Officers change a drone's battery through this lid, bare-handed and in the rain. With y aft and z up from the aircraft's centre, it turns on a 4 mm pin at y = 190, z = 56, between ears 24.6 mm apart, closes an opening in the curved body that reaches forward to y = -71 and down to z = 15, and lies on 3 mm soft foam, while a 30 mm wide sprung bolt laps its front edge by 8.5 mm and must ride over it when the lid is pressed shut. Under it stands the battery, up to z = 75 and back to y = 108; opened to 120° it leans on a fixed bar about 11 mm from the pin, where a hand may push its front edge with 41 N (20 lids a year).

A push on the open lid is what could break it: 41 N at 261 mm gives 10.7 N m, and the bar answers with nearly 1 kN close to the pin. The knuckle has a flat back for that bar. Two ribs, 5 mm thick, run forward from it, and round the hinge the rim is solid to a depth of 7 mm. The ribs' lower edges climb from z = 51 to z = 90, which takes them over the battery's rear edge.

The rest is a 1.2 mm skin that follows the body, with a flange turned inward to press on the foam. Sintered PA12 gives these changes of thickness without a tool. Under the bolt lies a flat pad, 22 mm wide, with a 0.5 mm chamfer at its front to help the bolt ride up, and the wall round it is 3.2 mm thick. The pin's hole is drilled to 4.1 mm.

The part in CadQuery (millimetres):

```python
"""Hatch."""

import math
import cadquery as cq

ARMS = {"right": 210, "left": 330, "tail": 90}  # bearing of each arm
SEAM = 275  # where each arm begins
COLLAR = 26  # length of the fold socket, between shoulder and arm
SHOULDER = {"right": SEAM - COLLAR, "left": SEAM - COLLAR, "tail": SEAM}
LEAD_IN = 0.5
EGG_CENTRE = (0, -13, -6)
EGG_HALF_WIDTH, EGG_NOSE, EGG_ABOVE = 153, 198, 104
EGG_TAIL, EGG_BELOW = 225, 85
EGG_FULL, BELLY_FULL = 2.2, 2.6  # 2 would be an ellipse
BLEND_EGG, BLEND_ARM = 105, 48  # how far the shoulders' blend reaches from the egg and from the arm
ROOT_R = 25
SKIN_RINGS, SKIN_POINTS = 12, 14
WALL, FLANGE_W = 1.2, 7
HATCH_SEAM = [(-83, 120), (-33, 15), (120, 15), (230, 80)]  # y, z
HATCH_ROUND, HATCH_GAP = 65, 0.6
GASKET_ROOM = 2.2
HATCH_FLANGE = 2.2
HATCH_AXIS = (190, 56)
KNUCKLE_R = 4.5
KNUCKLE_W = 24
HATCH_HOLE = 4.1
KNUCKLE_BACK = 81
HATCH_RIB_T, HATCH_RIB = 5, [(175, 51), (165, 51), (80, 90)]  # two ribs run forward from the knuckle; y, z of their lower edge
HATCH_RIM = (100, 32)  # half axes of the patch round the hinge in which the hatch is as thick as its flange is wide
LATCH_SEAT, LATCH_TILT = (0, -88, 93), 9
LATCH_REAR = 26
HATCH_EDGE = 17.5
PAD_W = 22


def polar(radius, degrees, about=(0, 0)):
    return about[0] + radius * math.cos(math.radians(degrees)), about[1] + radius * math.sin(math.radians(degrees))


def swell(x, y, z):
    """Above zero inside the body: the egg and the arm roots, each with the reach of its blend."""
    dx, dy, dz = x - EGG_CENTRE[0], y - EGG_CENTRE[1], z - EGG_CENTRE[2]
    full, high = (EGG_FULL, EGG_ABOVE) if dz > 0 else (BELLY_FULL, EGG_BELOW)
    plan = abs(dx / EGG_HALF_WIDTH) ** EGG_FULL + abs(dy / (EGG_TAIL if dy > 0 else EGG_NOSE)) ** EGG_FULL
    share = (plan ** (full / EGG_FULL) + abs(dz / high) ** full) ** (1 / full)
    total = max(1 - math.hypot(dx, dy, dz) * (1 - 1 / share) / BLEND_EGG, 0) ** 3
    for bearing in ARMS.values():
        c, s = polar(1, bearing)
        total += max(1 - (math.hypot(y * c - x * s, z, min(x * c + y * s, 0)) - ROOT_R) / BLEND_ARM, 0) ** 3
    return total - 1


def on_skin(start, way):
    """Where a line from inside leaves the body, and the normal there."""
    inside, outside = 0, SEAM
    for _ in range(36):
        middle = (inside + outside) / 2
        if swell(*(start + way * middle).toTuple()) > 0:
            inside = middle
        else:
            outside = middle
    point = start + way * inside
    steps = (cq.Vector(0.1, 0, 0), cq.Vector(0, 0.1, 0), cq.Vector(0, 0, 0.1))
    slope = [swell(*(point - e).toTuple()) - swell(*(point + e).toTuple()) for e in steps]
    return point, cq.Vector(*slope).normalized()


def station(arm, ring, step):
    """A point of the skin and its normal. Ring 0 borders on the neighbouring shoulders, the last is the arm's round root."""
    along = ring / SKIN_RINGS
    ahead = cq.Vector(*polar(1, ARMS[arm]), 0)
    aside = cq.Vector(*polar(1, ARMS[arm] + 90), 0)
    up, across = polar(1, 180 * step / SKIN_POINTS)
    start, out = ahead * (SHOULDER[arm] * along), aside * across + cq.Vector(0, 0, up)
    if ring == SKIN_RINGS:
        return start + out * ROOT_R, out
    return on_skin(start, (out + ahead * (abs(across) * math.tan(math.radians(30)) * (1 - along**2))).normalized())


STATIONS = {
    arm: [[station(arm, ring, step) for step in range(2 * SKIN_POINTS + 1)] for ring in range(SKIN_RINGS + 1)]
    for arm in ARMS
}


def skin(depth=0):
    """The body as one solid, depth under its outer face: three lofts, each from the crown and keel lines out to one arm."""
    faces = []
    for arm in ARMS:
        rings = []
        for ring in STATIONS[arm]:
            points = [p - n * depth for p, n in ring]
            halves = (points[:SKIN_POINTS + 1], points[SKIN_POINTS:])
            rings.append(cq.Wire.assembleEdges(
                [cq.Edge.makeSpline(half, parameters=list(range(SKIN_POINTS + 1))) for half in halves]
            ))
        sides = [face for face in cq.Solid.makeLoft(rings).Faces() if face.geomType() != "PLANE"]
        faces += [*sides, cq.Face.makeFromWires(rings[-1])]
    return cq.Workplane(obj=cq.Solid.makeSolid(cq.Shell.makeShell(faces)).fix())


def hatch_zone(inset):
    """All that lies above the hatch's seam, by inset or more."""
    return (
        cq.Workplane("YZ")
        .polyline([*HATCH_SEAM, (HATCH_SEAM[-1][0], HATCH_SEAM[0][1])])
        .close()
        .offset2D(-inset, "intersection")
        .extrude(200, both=True)
        .edges("|X")
        .edges("<Z")
        .fillet(HATCH_ROUND - inset)
    )


def knuckle_back(along):
    """A point of the flat back of the hatch's knuckle."""
    return polar(along, KNUCKLE_BACK + 90, polar(KNUCKLE_R, KNUCKLE_BACK, HATCH_AXIS))


under_skin = skin(WALL / 2)
under_flange = skin(FLANGE_W)
inner_zone = hatch_zone(GASKET_ROOM + HATCH_FLANGE / 2)

# the shell, with a return flange along the hatch's seam
flange = hatch_zone(GASKET_ROOM).cut(hatch_zone(GASKET_ROOM + HATCH_FLANGE)).cut(under_flange)
room = skin(WALL).intersect(hatch_zone(HATCH_GAP / 2)).cut(flange)
body = skin().cut(room)

y, z = HATCH_AXIS
knuckle = (
    cq.Workplane("YZ")
    .moveTo(y, z)
    .circle(KNUCKLE_R)
    .extrude(KNUCKLE_W / 2, both=True)
    .union(
        cq.Workplane("YZ")
        .polyline([knuckle_back(0), knuckle_back(32), (y - 31, z + 4), (y - 9, z - 3), (y - 2, z - 3)])
        .close()
        .extrude(KNUCKLE_W / 2, both=True)
    )
    .cut(cq.Workplane("YZ").moveTo(y, z).circle(HATCH_HOLE / 2).extrude(KNUCKLE_W, both=True))
)

# under the latch, with a ramp at its front
pad = (
    cq.Workplane("XY")
    .box(PAD_W, LATCH_REAR + 2 - HATCH_EDGE, 2, centered=(True, False, False))
    .faces("<Y")
    .edges(">Z")
    .chamfer(LEAD_IN)
    .translate((0, HATCH_EDGE, -2))
    .rotate((0, 0, 0), (1, 0, 0), LATCH_TILT)
    .translate(LATCH_SEAT)
)

# a thicker wall under the skin, within an ellipse round the hatch's hinge
rim = (
    cq.Workplane("XY")
    .moveTo(0, y)
    .ellipse(*HATCH_RIM)
    .extrude(EGG_ABOVE)
    .intersect(under_skin)
    .cut(under_flange)
)

# ribs and a solid rim spread the knuckle's load when the hatch is pushed against its stop
root = (
    cq.Workplane("YZ")
    .workplane(offset=KNUCKLE_W / 2)
    .polyline([*HATCH_RIB, (HATCH_RIB[-1][0], EGG_ABOVE), (HATCH_RIB[0][0], EGG_ABOVE)])
    .close()
    .extrude(-HATCH_RIB_T)
    .mirror("YZ", (0, 0, 0), union=True)
    .intersect(under_skin)
    .union(rim)
    .intersect(inner_zone)
)

# a thicker wall round the pad
patch = (
    cq.Workplane("XY", origin=(0, 0, z))
    .moveTo(0, LATCH_SEAT[1] + LATCH_REAR)
    .ellipse(60, 45)
    .extrude(60)
    .intersect(under_skin)
    .intersect(inner_zone)
    .cut(skin(WALL + 2))
)

hatch = (
    body.union(root)
    .union(pad)
    .union(patch)
    .intersect(hatch_zone(HATCH_GAP))
    .union(knuckle)
)

result = hatch
```
